- Carries a robot thumb and swings it 90° about an upright pin. Datum: that pin's axis at the swing actuator's height; y outward, z up. Sizes in mm.
- Pin: 3.97, in two bronze bushes, 5.5 across, 4.5 long, flanges 0.45. Carrier ears at z = ±7.05.
- Swing actuator: eye 3 thick, 2.5 pin at x 1.5, y −10.9, z 0.
- The thumb's middle plane is x = 10.5. In it lie, along x: the base pivot, 2.98, at y 25.1, z −1.2; the bending actuator's tail eye, 3 thick on a 2.5 pin, at y 9.8, z 5.6; and studs for two side bars at y 22.5, z 5.2.
- The thumb's frame and bushes leave 11 between them at the base pivot.
- Two 1.2 leads must be held near the swing axis.
- Loads: 15 N at 106 from the axis; each actuator up to 280 N.
- Part of it is in view. 300 a year.

Five axes in two directions meet in a small piece that stays in view. Stainless 303 machines well and needs no coating, so the bracket is milled from solid.

The hub is 13 mm high, which fills the carrier's gap apart from the flanges and 0.1 mm a side. This puts the bushes' centres 8.5 mm apart, and a 15 N load at 106 mm bears on each with 1590 / 8.5 = 187 N, or about 10 MPa.

The crank's cheeks are 2.2 mm thick round a 3.2 mm slot: 280 / (2 × 2.2 × 2.5) = 25 MPa. The arm is 10.8 mm wide, to turn between the thumb's bushes. A slot open at the top takes the bending actuator's tail between cheeks 3.8 mm thick. Both bar studs press into the arm's flanks.

An ear with a 2.2 mm hole, 5.1 mm from the axis, takes a cable tie for the leads. So near the axis they move least.

The part in build123d (millimetres):

```python
"""Thumb bracket. Turns on the swing pin; carries the thumb's base pivot, its actuator's tail and its coupling bars.
The swing pin's axis is at x = y = 0, and the brief's datum lies on it at z = 38.8."""

import math
from collections import namedtuple
from build123d import *

PIVOT, PIN, SWING_PIN = 3, 2.5, 4               # hardened pins: the thumb's base pivot; both actuators' eyes; the thumb's swing
PLAY, PUSH = 0.03, 0.01                         # every pin runs with so much play, and a clipped pin is ground so much under its size; its ears are reamed so much over it
PIN_EAR = PIN - PLAY + PUSH
PIVOT_EAR = PIVOT - PLAY
LEAD_IN = 0.3
Bush = namedtuple("Bush", "journal closes d flange flange_t length")
FLANGE_T = 0.45
SWING_BUSH = Bush(SWING_PIN - PLAY, 0.02, 5.5, 7.5, FLANGE_T, 4.5)
SLOT = 3.2
LINK_HALF, RELIEF_R = 3.8, 3.1                  # half the width of a clevis, and the step round its pin's head and clip
SWING_ANGLE = 37
SWING_CRANK, SWING_CRANK_ANGLE, SWING_Z = 11, 225, 38.8
THUMB_OUT, THUMB_OFFSET, THUMB_Z = 23.5, 10.5, 38.5             # its root, from the swing axis
THUMB_PIVOT = (1.6, -0.9)
THUMB_ANCHOR = (-13.7, 5.9)
THUMB_BAR_ANCHOR = (-1, 5.5)
LOBE_R = 2.4
CRANK_R = 2.6
THUMB_TONGUE = 5.4
TIE_AT, TIE_ANGLE, TIE_HOLE, TIE_EAR_R = 5.1, 150, 2.2, 2.4     # a tie holds both of the thumb's leads to an ear on the bracket's hub
STUD_HOLE = 2
ANCHOR_R, ANCHOR_RELIEF = 3.2, 3.6
BRACKET_Z, BRACKET_BACK, BRACKET_SLOT_Y, BRACKET_SLOT_Z = (32.3, 45.3), 3.9, -4.9, 2.6
BLOCK_HALF, BLOCK_END, BLOCK_FACET, BLOCK_CORNER = 6.2, -8.8, 1.4, 1.5       # the bracket's block is wider than its arm
BRACKET_ARM = [(-7, 1.8, 8), (*THUMB_PIVOT, 2.8), (*THUMB_BAR_ANCHOR, LOBE_R), (-7.4, 3.3, -3.2), (*THUMB_ANCHOR, ANCHOR_R)]
SWING_HUB_R = 4.8
FAR = 200                                       # well outside every piece


def belt(*circles):
    """The face that a belt encloses, led anticlockwise round circles (u, v, r). A negative r is a hollow, 0 a corner."""
    spans = []
    for (u0, v0, r0), (u1, v1, r1) in zip(circles, circles[1:] + circles[:1]):
        heading = math.atan2(v1 - v0, u1 - u0) - math.asin((r1 - r0) / math.hypot(u1 - u0, v1 - v0))
        left = Vector(-math.sin(heading), math.cos(heading))
        spans.append((Vector(u0, v0) - left * r0, Vector(u1, v1) - left * r1))
    edges = []
    for (a, b), (c, _) in zip(spans, spans[1:] + spans[:1]):
        edges.append(Edge.make_line(a, b))
        if (c - b).length > 1e-6:
            edges.append(Edge.make_tangent_arc(b, (b - a).normalized(), c))
    return Face(Wire(edges))


def eased(before, corner, after):
    """The belt circle that rounds a polygon's corner (u, v, r)."""
    at, r = Vector(*corner[:2]), corner[2]
    a, b = (Vector(*before[:2]) - at).normalized(), (Vector(*after[:2]) - at).normalized()
    if not r:
        return corner
    centre = at + (a + b).normalized() * (r / math.sin(math.acos(a.dot(b)) / 2))
    return centre.X, centre.Y, math.copysign(r, b.cross(a).Z)


def both_sides(half):
    """The right half of an outline, followed by its mirror image."""
    return [*half, *((-p[0], *p[1:]) for p in reversed(half) if p[0])]


def across(profile, x0, x1=None):
    """A (y, z) profile drawn out along x, from x0 to x1 or to both sides."""
    x0, x1 = (-x0, x0) if x1 is None else (x0, x1)
    return Solid.extrude(Plane.YZ.offset(x0) * profile, (x1 - x0, 0, 0))


def seat(at, d, half, mouths=()):
    """A reamed hole along x through (y, z), with a lead-in at each of the faces x = mouths (or at both ends)."""
    hole = Solid.make_cylinder(d / 2, 2 * half + 2, Plane((-half - 1, *at), z_dir=(1, 0, 0)))
    cones = [Solid.make_cone(d / 2 + LEAD_IN, d / 2 - 0.1, LEAD_IN + 0.1, Plane((x, *at), z_dir=(-x, 0, 0))) for x in mouths or (-half, half)]
    return hole.fuse(*cones)


def reliefs(at, half=LINK_HALF, r=RELIEF_R):
    """Steps a lobe in on both sides, round the head and the clip of its pin through (y, z)."""
    return Compound([Solid.make_cylinder(r, 15, Plane((side * half, *at), z_dir=(side, 0, 0))) for side in (1, -1)])


def upright(solid, x, y, z):
    """What was drawn along x, stood along z at that place."""
    return Pos(x, y, z) * Rot(0, 90, 0) * solid


def turned(point, degrees):
    c, s = math.cos(math.radians(degrees)), math.sin(math.radians(degrees))
    return point[0] * c - point[1] * s, point[0] * s + point[1] * c


def plus(a, b):
    return a[0] + b[0], a[1] + b[1]


THUMB_ON_BRACKET = Pos(THUMB_OFFSET, THUMB_OUT, THUMB_Z)
BRACKET_CRANK = turned((SWING_CRANK, 0), SWING_CRANK_ANGLE - SWING_ANGLE + 90)
TIE_EAR = turned((TIE_AT, 0), TIE_ANGLE)

low, high = BRACKET_Z
step = THUMB_OUT + BLOCK_END
edge, end = (BLOCK_HALF, step, 0), (THUMB_TONGUE, 2 * THUMB_OUT, 0)
flank = [edge, eased(edge, (THUMB_TONGUE, step + BLOCK_FACET, 4.1), end), end]
with BuildPart() as bracket:
    plan = belt((*TIE_EAR, TIE_EAR_R), (*turned((SWING_HUB_R + 4.1, 0), TIE_ANGLE + 47), -4.1), (*BRACKET_CRANK, CRANK_R), (SWING_HUB_R + 4.1, BRACKET_BACK - 4.1, -4.1), (THUMB_OFFSET + BLOCK_HALF - BLOCK_CORNER, BRACKET_BACK + BLOCK_CORNER, BLOCK_CORNER),
                *((THUMB_OFFSET + x, y, r) for x, y, r in both_sides(flank)), (TIE_EAR[0], TIE_EAR[1] + 6.8, -4.1))
    extrude(plan, FAR, dir=(0, 0, 1))
    arm = [plus(c, (THUMB_OUT, THUMB_Z)) + c[2:] for c in BRACKET_ARM]
    add(across(belt(*arm, (BRACKET_BACK + 1.1, high + 1.6, -1.6), (-20, high, 0), (-20, low, 0)), 30), mode=Mode.INTERSECT)
    with Locations((THUMB_OFFSET, BRACKET_BACK, THUMB_Z + BRACKET_SLOT_Z)):
        Box(SLOT, FAR, FAR, align=(Align.CENTER, Align.CENTER, Align.MIN), mode=Mode.SUBTRACT)
    with Locations((THUMB_OFFSET - THUMB_TONGUE, 0, high)):
        Box(FAR, FAR, FAR, align=(Align.MAX, Align.CENTER, Align.MIN), mode=Mode.SUBTRACT)
    with Locations((*TIE_EAR, high)):
        Hole(TIE_HOLE / 2)
    with Locations((0, BRACKET_SLOT_Y, SWING_Z)):
        Box(FAR, FAR, SLOT, align=(Align.CENTER, Align.MAX, Align.CENTER), mode=Mode.SUBTRACT)
    add(upright(seat((0, 0), SWING_BUSH.d, (high - low) / 2), 0, 0, SWING_Z), mode=Mode.SUBTRACT)
    add([upright(cut, *BRACKET_CRANK, SWING_Z) for cut in (reliefs((0, 0)), seat((0, 0), PIN_EAR, LINK_HALF))], mode=Mode.SUBTRACT)
    add(THUMB_ON_BRACKET * reliefs(THUMB_ANCHOR, THUMB_TONGUE, ANCHOR_RELIEF), mode=Mode.SUBTRACT)
    add([THUMB_ON_BRACKET * seat(at, d, THUMB_TONGUE) for at, d in ((THUMB_PIVOT, PIVOT_EAR), (THUMB_ANCHOR, PIN_EAR), (THUMB_BAR_ANCHOR, STUD_HOLE))], mode=Mode.SUBTRACT)

result = bracket.part
```
